- Job: a round black ornament low on the belly of a white toy robot, one on each side. It should look like a machine fitting.
- Seat: a flat round recess in the curved ABS belly, 11.2 mm across and 0.4 mm deep, with a rim that flares outward at 45 degrees.
- In the middle of the seat is a dimple 0.6 mm deep, 3.8 mm across at its mouth and 2.2 mm at its floor.
- Nothing can be reached from behind the seat.
- Load: a child may get a fingernail under it. It must stay on at a pull of 70 N.
- Indoors, handled by children from three years; no sharp edges.
- 200,000 a year.

The button has to look detailed, and it can be held only from its front side. I make it a solid disc of black ABS, 11 mm across, which leaves 0.1 mm all round in the recess.

The back is plain and flat for glue. Outside the dimple it has 95 - 11 = 84 mm² of contact, so 70 N straight out makes 0.8 MPa. A fingernail pulls at the edge, though: its lever of 5.5 mm makes 385 N mm, which over a section modulus of 129 mm³ adds 3.0 MPa there. A well-made solvent joint in ABS bears 5 MPa and more, so it holds at these 3.8 MPa, but only if the glue reaches the edge all round. The mould is gated in the middle of this back, and the stub of the gate disappears in the dimple.

The face is all rings about one axis, so it leaves the mould straight. An outer rim 1.6 mm high surrounds a groove whose floor is at 1.0 mm. Inside it stand a ring of 1.8 mm and a centre of 2.0 mm. The side narrows by 0.1 mm toward the front for draft, and its upper edge is rounded by 0.4 mm for small fingers.

CAD program (CadQuery, mm):

```python
"""Big belly button."""

import cadquery as cq

BIG_BUTTON = (24, 70.3, 11)

r = BIG_BUTTON[2] / 2
button = (
    cq.Workplane("XZ")
    .polyline([
        (0, 0), (r, 0), (r - 0.1, 1.6), (r - 1.2, 1.6), (r - 1.5, 1), (3.2, 1),
        (3, 1.8), (2.1, 1.8), (1.9, 1.4), (1.5, 1.4), (1.3, 1.9), (0, 2),
    ])
    .close()
    .revolve(360, (0, 0), (0, 1))
)

# rounded rims: radius of the rim, radius of the fillet
for rim, fillet in ((r - 0.1, 0.4), (r - 1.2, 0.3), (3, 0.3)):
    button = (
        button.edges("%CIRCLE")
        .filter(lambda e: abs(e.radius() - rim) < 0.001)
        .fillet(fillet)
    )

result = button
```
